Design the corner that hinges a drone's rear left arm to its frame; all positions run from the middle of the upright 10 mm fold pin. Two box beams, 26 x 56 mm inside, meet it: one 55 mm inward, starting 50 ahead and falling 11° forward, with M6 bolts 62 and 79 along it (18 up, 18 down); one level and crosswise, 17 ahead, ending 71 inward, with M6 bolts 83 and 103 inward (17 up and down). The arm points 36° behind straight outward and folds forward, to 2.3° outward of straight ahead; its eye is 57 mm high and brings 166 N m of bending; an 8 mm catch pin stands 40.5 behind and 29.4 inward, both pins have 70 mm shoulders, a leg takes two M6 screws from below at 24 ahead, 18.4 inward and 0, 57.6 inward, 10.8 mm plugs must pass into both beams (into the sloping one beside other leads, through a rubber sleeve 20 mm outside and 18 mm inside, pressed into the corner), and a 12 mm hose runs beside the folded arm; 20,000 a year.

Two beams, a hinge and a leg meet here at odd angles, so I die-cast it in A380 and machine only the fits. It is a clevis 70 mm high, to suit the pins' shoulders. The mouth is milled to 57.2 mm, which leaves 0.2 mm of play on the eye and cheeks 6.4 mm thick. The bending puts 166 N m / 63.6 mm = 2.6 kN on each cheek, 41 MPa under the pin. Both pin holes are reamed through both cheeks in line.

Stubs 44 mm long enter the beams, 0.2 mm smaller than their insides and drafted; epoxy fills the gap before the bolts are tightened. The cross stub has a 3 mm fillet at its foot, and its side walls run on into the clevis as gussets.

An 18 x 41 mm window leads into the cross beam and a 20 mm hole into the side beam. The side wall is cut down and rounded, so the hose can lie beside the folded arm.

The part in build123d (millimetres):

```python
"""Rear corner left."""

import functools
import math
from build123d import *

DECK_Z, DECK_SLOPE = 389, 11
BEAM_W, BEAM_H, BEAM_WALL, BEAM_Y = 30, 60, 2, 150
FRONT, REAR, LEFT, RIGHT = 1, -1, 1, -1
HINGE_X, HINGE_Y = {FRONT: 357, REAR: -293}, 205  # along and across the deck
CANT = {FRONT: -4, REAR: 0}  # the front pins lean back, so that those arms fold under the rear ones
ARM_ANGLE = {FRONT: 61.5, REAR: 54}  # from the length axis
BEAM_SETBACK, CROSS_SETBACK = 50, 17  # side beam's end and cross beam's middle, from the fold pin
CROSS_SLOPE = {FRONT: DECK_SLOPE, REAR: 0}
STUB_LENGTH, STUB_BOLTS = 44, ((12, 18), (29, -18))  # along the stub and above its middle
CROSS_LENGTH, STUB_FILLET, CROSS_BOLTS = 274.2, 3, [(y, z) for y in (122, 102) for z in (17, -17)]  # across and above the middle
FRAME_HOLE = 6.2  # the stubs are bedded in epoxy, and their M6 bolts are tightened once it has set
CLEVIS_GAP, CLEVIS_H = 57.2, 70
PIN_D = 10
LATCH_PIN_D = 8
CATCH = (0, -50)
SKID_LINE = [(-354, 215, 90), (-304, 226, 11), (-188, 226, 11), (-108, 216, 82), (147, 216, 82), (221, 226, 11), (332, 226, 11), (364, 213, 100)]
LEG_SEAT = {FRONT: (-16, -38), REAR: (12, -38)}  # under the corner, from its fold pin
DECK = Pos(0, 0, DECK_Z) * Rot(0, DECK_SLOPE, 0)
ARMS = [(FRONT, LEFT), (FRONT, RIGHT), (REAR, LEFT), (REAR, RIGHT)]
FLIP = Rot(180, 0, 0)
CUT = Mode.SUBTRACT
UP, DOWN = (0, 0, 1), (0, 0, -1)
ALONG_X = Plane.YZ.location  # a sketch (y, z), extruded along X
ALONG_Y = Plane.XZ.location  # a sketch (x, z), extruded along -Y


def at(x=0, y=0, z=0, out=UP):
    """A place whose Z points along out."""
    return Plane((x, y, z), z_dir=out).location


def spot(place, x=0, y=0, z=0):
    return (place * Pos(x, y, z)).position


def way(place, x=0, y=0, z=1):
    return (spot(place, x, y, z) - place.position).normalized()


def outline(points):
    """A sketch on XY through corners (x, y) or (x, y, radius)."""
    corners, turns = [Vector(p[0], p[1]) for p in points], []
    for k, p in enumerate(points):
        c = corners[k]
        a, b = (corners[k - 1] - c).normalized(), (corners[(k + 1) % len(points)] - c).normalized()
        radius, half = p[2] if len(p) > 2 else 0, math.radians(a.get_angle(b)) / 2
        turns.append((c + a * (radius / math.tan(half)), c + (a + b).normalized() * (radius / math.sin(half) - radius), c + b * (radius / math.tan(half))) if radius else (c,))
    edges = []
    for this, after in zip(turns, turns[1:] + turns[:1]):
        if len(this) == 3:
            edges.append(Edge.make_three_point_arc(*this))
        if (after[0] - this[-1]).length > 1e-6:
            edges.append(Edge.make_line(this[-1], after[0]))
    return Face(Wire(edges))


def oblong(length, width, radius=0, x=0, y=0):
    return [(x + i * length / 2, y + j * width / 2, radius) for i, j in ((-1, -1), (1, -1), (1, 1), (-1, 1))]


def prism(points, z0, z1, draft=0):
    """The outline at z0, extruded to z1; it narrows by the draft on the way."""
    sketch = Pos(0, 0, z0) * outline(points)
    if sketch.normal_at().Z * (z1 - z0) < 0:
        sketch = Pos(0, 0, z0) * outline(points[::-1])
    return Solid.extrude_taper(sketch, (0, 0, z1 - z0), draft) if draft else Solid.extrude(sketch, (0, 0, z1 - z0))


def block(x0, x1, y0, y1, z0, z1):
    return prism([(x0, y0), (x1, y0), (x1, y1), (x0, y1)], z0, z1)


def turned(profile):
    """The outline (radius, z), revolved about Z."""
    return Solid.revolve(Plane.XZ * outline(profile), 360, Axis.Z)


def peg(d, z0, z1, draft=0):
    """A round of diameter d at z0 that narrows by the draft toward z1."""
    return turned([(0, z0), (d / 2, z0), (d / 2 - abs(z1 - z0) * math.tan(math.radians(draft)), z1), (0, z1)])


def pattern(shape, places, mode=Mode.ADD):
    """Adds or cuts a copy of the shape at each place."""
    add([place * shape for place in places], mode=mode)


PITCH = {2.5: 0.45, 3: 0.5, 4: 0.7, 5: 0.8, 6: 1, 8: 1.25, 10: 1.5}


def drilled(places, d, depth, **words):
    """Holes that go down the Z of each place; words: tap_depth for a thread of size d, ream=True for a fit."""
    return [dict(place=place, d=d, depth=depth, **words) for place in places]


def drill(holes):
    tools = []
    for hole in holes:
        d, depth, thread = hole["d"], hole["depth"], hole.get("tap_depth")
        core = (d - PITCH[d]) / 2 if thread else d / 2
        steps = [(d / 2, -thread), (core, -thread)] if thread else []
        tools.append(hole["place"] * turned([(0, 0.5), (d / 2, 0.5), *steps, (core, -depth), (0, -depth)]))
    add(tools, mode=CUT)


def corner_place(end, side):
    return Pos(spot(DECK, HINGE_X[end], side * HINGE_Y)) * Rot(0, CANT[end], 0)


def heading(end, side):
    return side * (90 - end * (90 - ARM_ANGLE[end]))


def arm_place(end, side):
    return corner_place(end, side) * Rot(0, 0, heading(end, side))


ARM = [arm_place(*arm) for arm in ARMS]
ROOT = [place if end == side else place * FLIP for place, (end, side) in zip(ARM, ARMS)]  # the latch lies on the side away from the fold
CORNER_BACK = CROSS_LENGTH / 2 - HINGE_Y


def cross_place(end):
    return Pos(spot(DECK, HINGE_X[end])) * Rot(0, CROSS_SLOPE[end], 0) * Pos(-end * CROSS_SETBACK, 0, 0)


def stub_bolts(end, side):
    return [DECK * at(HINGE_X[end] - end * (BEAM_SETBACK + x), side * (BEAM_Y + BEAM_W / 2), z, (0, side, 0)) for x, z in STUB_BOLTS]


def cross_bolts(end, side):
    return [cross_place(end) * at(end * BEAM_W / 2, side * y, z, (end, 0, 0)) for y, z in CROSS_BOLTS]


def seen_from(origin, places):
    return [origin.inverse() * place for place in places]


def leg_place(end, side):
    """At the leg's seat, Z up the leg, Y level with the corner's underside."""
    corner, (x, y, z) = corner_place(end, side), SKID_LINE[-1 if end == FRONT else 0]
    seat = spot(corner, LEG_SEAT[end][0], side * LEG_SEAT[end][1], -CLEVIS_H / 2)
    up = seat - Vector(x, side * y, z)
    return Plane(seat, x_dir=up.cross(way(corner)).cross(up), z_dir=up).location


def leg_flange(end):
    """The corner's underside, seen from the leg."""
    return Rot(0, way(leg_place(end, LEFT)).get_angle(way(corner_place(end, LEFT))), 0)


def socket_screws(end, depth):
    return [leg_flange(end) * at(0, y, -depth, DOWN) for y in (-23, 23)]


def stub_place(end):
    """The side beam's end in the left corner: X into the beam, Z outward from the corner's back."""
    return Rot(0, DECK_SLOPE - CANT[end], 0) * Plane((-end * BEAM_SETBACK, CORNER_BACK, 0), x_dir=(-end, 0, 0), z_dir=(0, 1, 0)).location


def cross_stub_place(end):
    """On the left corner's back: Z into the cross beam."""
    return Rot(0, CROSS_SLOPE[end] - CANT[end], 0) * Pos(-end * CROSS_SETBACK, CORNER_BACK, 0) * ALONG_Y


def corner_outline(end):
    plan = [(-64, CORNER_BACK), (16, CORNER_BACK), (55.97, -37), (56, -34), (55.85, -19, 8), (12, 24, 22), (-18, 20, 16), (-48, -16, 10), (-63, -38)]
    return [(end * p[0], *p[1:]) for p in plan]


def corner_pockets(end):
    pockets = ([(-30, -62, 2), (8, -62, 2), (-10, -22, 2)], [(15, -59, 2), (34, -42, 2), (22, -20, 2), (-4, -18, 2)], [(-33, -52, 2), (-16, -17, 2), (-19, 6, 2), (-33, -12, 2)])
    return [prism([(end * x, y, r) for x, y, r in pocket], CLEVIS_H / 2, CLEVIS_H / 2 - 2, 10) for pocket in pockets]


COLLAR_CORE, STUB_WAY = (-4.5, 23.5), 14.5  # a cored hole, and the height of the leads' way through the stub
WAY_D = 20
BACK_WALL, LEAD_WINDOW, GUSSET = 5, (18, 41), (36, 8)  # the cross stub's side walls run on into the clevis as gussets, so far out and from this height
CLEVIS_LAND, FOLD_ROOM = -14, -27  # the clevis is milled from its mouth to the first, and open for the folded arm to the second
COLLAR_H, HOSE_EDGE = 28.5, 4  # in a rear corner the side wall ends level with the collar, and is rounded: the hose passes between it and the folded arm


def cross_stub(width, height):
    with BuildPart() as stub:
        add([prism(oblong(width, height, 4), 0, STUB_LENGTH, 0.6), prism(oblong(width + 2 * STUB_FILLET + 0.2, height + 2 * STUB_FILLET + 0.2, 4 + STUB_FILLET), 0, -1)])
        fillet(stub.faces().filter_by(Plane.XY).sort_by(Axis.Z)[1].inner_wires()[0].edges(), STUB_FILLET)
    return stub.part


@functools.cache
def corner_casting(end):
    stub, cross = stub_place(end), cross_stub_place(end)
    inside, bolts = (BEAM_W - 2 * BEAM_WALL - 0.2, BEAM_H - 2 * BEAM_WALL - 0.2), [stub * Pos(x, end * z) * Rot(0, 0, 0 if end * z > 0 else 180) for x, z in STUB_BOLTS]
    cheek = [(CORNER_BACK + BACK_WALL, 27.3, 2), (26, 28.3)]
    gap = ALONG_X * prism([(p[0], -p[1], *p[2:]) for p in cheek] + cheek[::-1], -80, 80)
    gap &= prism([(end * x, y) for x, y in [(-80, -70), (7, -70), (33, -48), (80, -48), (80, 30), (-80, 30)]], -40, 40)
    tenon = cross_stub(*inside)
    throat = ALONG_X * prism([(-GUSSET[1], 0), (GUSSET[1], 0), (GUSSET[1], 1 - BACK_WALL), (33, -GUSSET[0]), (-33, -GUSSET[0]), (-GUSSET[1], 1 - BACK_WALL)], -20, 20)
    with BuildPart() as corner:
        add(prism(corner_outline(end), -CLEVIS_H / 2, CLEVIS_H / 2))
        add(stub * prism(oblong(200, 200, 0, -100.5), -1, 110, 0.6), mode=Mode.INTERSECT)
        add(stub * prism([(0, -32), (0, 32), (-3, 32), (-15, 20), (-15, -20), (-3, -32)], 0, COLLAR_H, 0.6))  # collar
        add([gap & stub * prism(oblong(200, 200, 0, -105), 110, 0, 0.6), gap & block(-80, 80, FOLD_ROOM, 30, -40, 40), *corner_pockets(end)], mode=CUT)
        if end == REAR:
            add(gap & stub * ALONG_Y * prism([(1, COLLAR_H), (-4.4, COLLAR_H, HOSE_EDGE), (-6, 18), (-6, 45), (1, 45)], -45, 45), mode=CUT)
        add(stub * prism(oblong(STUB_LENGTH + 2, inside[1], 1.5, STUB_LENGTH / 2 - 1), 0, inside[0], 0.6))
        add(stub * prism(oblong(STUB_LENGTH - 5, inside[1] - 9, 3, STUB_LENGTH / 2 - 1.5), inside[0], 4, 1.5), mode=CUT)
        pattern(prism([(-6.6, -6.6, 6), (6.6, -6.6, 6), (6.6, 8), (-6.6, 8)], 3, inside[0], 1.5), bolts)
        add([*(bolt * peg(5.8, inside[0], 0, 0.8) for bolt in bolts), stub * Pos(*COLLAR_CORE) * peg(5, 0, 24, 1.2)], mode=CUT)
        add(cross * tenon & block(-80, 80, -120, 0, -CLEVIS_H / 2, CLEVIS_H / 2))
        add([cross * (prism(oblong(4.6, 90, 0, x), -2, -GUSSET[0], 0.8) - throat) & block(-80, 80, -80, 0, -30, 30) for x in (-10.8, 10.8)])
        add(cross * prism(oblong(*LEAD_WINDOW, 3), STUB_LENGTH, -BACK_WALL - 2, 0.8), mode=CUT)  # the arm's leads pass through here
    return corner.part


def corner_holes(end):
    corner = corner_place(end, LEFT)
    catch = spot(corner.inverse() * ROOT[ARMS.index((end, LEFT))], *CATCH)
    return (drilled([at(z=CLEVIS_H / 2)], PIN_D, CLEVIS_H + 3, ream=True) + drilled([at(catch.X, catch.Y, CLEVIS_H / 2)], LATCH_PIN_D, CLEVIS_H + 3, ream=True)
            + drilled(seen_from(corner, stub_bolts(end, LEFT) + cross_bolts(end, LEFT)), FRAME_HOLE, BEAM_W + 1) + drilled([stub_place(end) * at(STUB_LENGTH, 0, STUB_WAY, (1, 0, 0))], WAY_D, STUB_LENGTH + 12)
            + drilled(seen_from(corner, [leg_place(end, LEFT) * place for place in socket_screws(end, 0)]), 6, 13, tap_depth=10.5))


@functools.cache
def corner_block(end):
    with BuildPart() as corner:
        add(corner_casting(end))
        add(block(-80, 80, CLEVIS_LAND, 30, -CLEVIS_GAP / 2, CLEVIS_GAP / 2), mode=CUT)
        drill(corner_holes(end))
    return corner.part


result = corner_block(REAR)
```
